Two spring-loaded pins in a tool balancer, one for fall arrest and one for locking the drum, are closed by the same hollow screw. Depths run inward from the face on which its head seats.

- Thread in both housings: M12 x 1, 7 mm deep.
- A pin stem of 5.9 mm slides through the screw.
- A coil spring, 7.6 mm outside, pushes against the screw from within.
- The arrest pin has a collar of 8.8 mm. The screw must stop it at 3.3 mm depth and still leave the spring at least 3.5 mm of length.
- Outside the seat, at most 2.5 mm of height is free.
- The lock's seat lies in a recess 19.4 mm wide, so only a socket reaches it.
- The lock pin has a head of 9.9 mm, which rises to 5.5 mm depth when the pin is pulled. The screw may reach no deeper.
- The arrest pin takes a sideways blow in use.
- Needed: 40,000 a year.

One screw for both places needs three bores in a row. From the inner end a 9 mm mouth, 2.2 mm deep, takes the arrest pin's collar. Its step lies 3.3 mm below the seat and is the pin's stop. An 8 mm nest then holds the spring and runs 0.5 mm into the head, which leaves the spring 3.8 mm. A 6 mm hole guides the stem.

The head is a 13 mm hexagon, 2 mm high, so a common socket fits in the recess. The floor left in it is 1.5 mm thick. That short land takes the arrest blow, so it needs a drop test.

The shank is 5.5 mm long, as deep as the lock pin's head allows, and 4 mm of it is threaded. A relief of 10.6 mm under the head lets the thread run out and the head seat flat, with 1.3 mm of wall left over the nest.

All bores open from one end or run through, so hexagon bar of 11SMnPb30 gives the screw in one chucking. It is then zinc plated.

The part in OpenSCAD (millimetres):

```openscad
// Hollow screw. M12 x 1; its head seats at z = 0, the spring nests in it, and the step in its mouth stops the safety pin.

$fn = 96;

PIN_STEM_D = 6;
HOLLOW_D = 12;
HOLLOW_L = 5.5;
HOLLOW_HEX = 13;
HOLLOW_HEAD = 2;
HOLLOW_FLOOR = 1.5;
HOLLOW_NEST = 8;
HOLLOW_MOUTH = [9, 2.2];     // diameter, depth
HOLLOW_RELIEF = [10.6, 1.5]; // diameter, length
HOLLOW_CHAMFER = 0.6;
NEST_Z = HOLLOW_HEAD - HOLLOW_FLOOR;
eps = 0.01;

module head() {
    linear_extrude(HOLLOW_HEAD)
        circle(r = HOLLOW_HEX / 2 / cos(30), $fn = 6);
}

// Chamfered at its tip, relieved under the head, and sunk into the head to join it.
module shank() {
    rotate_extrude()
        polygon([
            [0, -HOLLOW_L],
            [HOLLOW_D / 2 - HOLLOW_CHAMFER, -HOLLOW_L],
            [HOLLOW_D / 2, -HOLLOW_L + HOLLOW_CHAMFER],
            [HOLLOW_D / 2, -HOLLOW_RELIEF[1]],
            [HOLLOW_RELIEF[0] / 2, -HOLLOW_RELIEF[1]],
            [HOLLOW_RELIEF[0] / 2, HOLLOW_HEAD / 2],
            [0, HOLLOW_HEAD / 2]
        ]);
}

// A bore from the tip of the shank up.
module bore(d, depth) {
    translate([0, 0, -HOLLOW_L - eps])
        cylinder(d = d, h = depth + eps);
}

difference() {
    union() {
        head();
        shank();
    }
    bore(HOLLOW_MOUTH[0], HOLLOW_MOUTH[1]);
    bore(HOLLOW_NEST, HOLLOW_L + NEST_Z);
    bore(PIN_STEM_D, HOLLOW_L + HOLLOW_HEAD + eps);
}
```
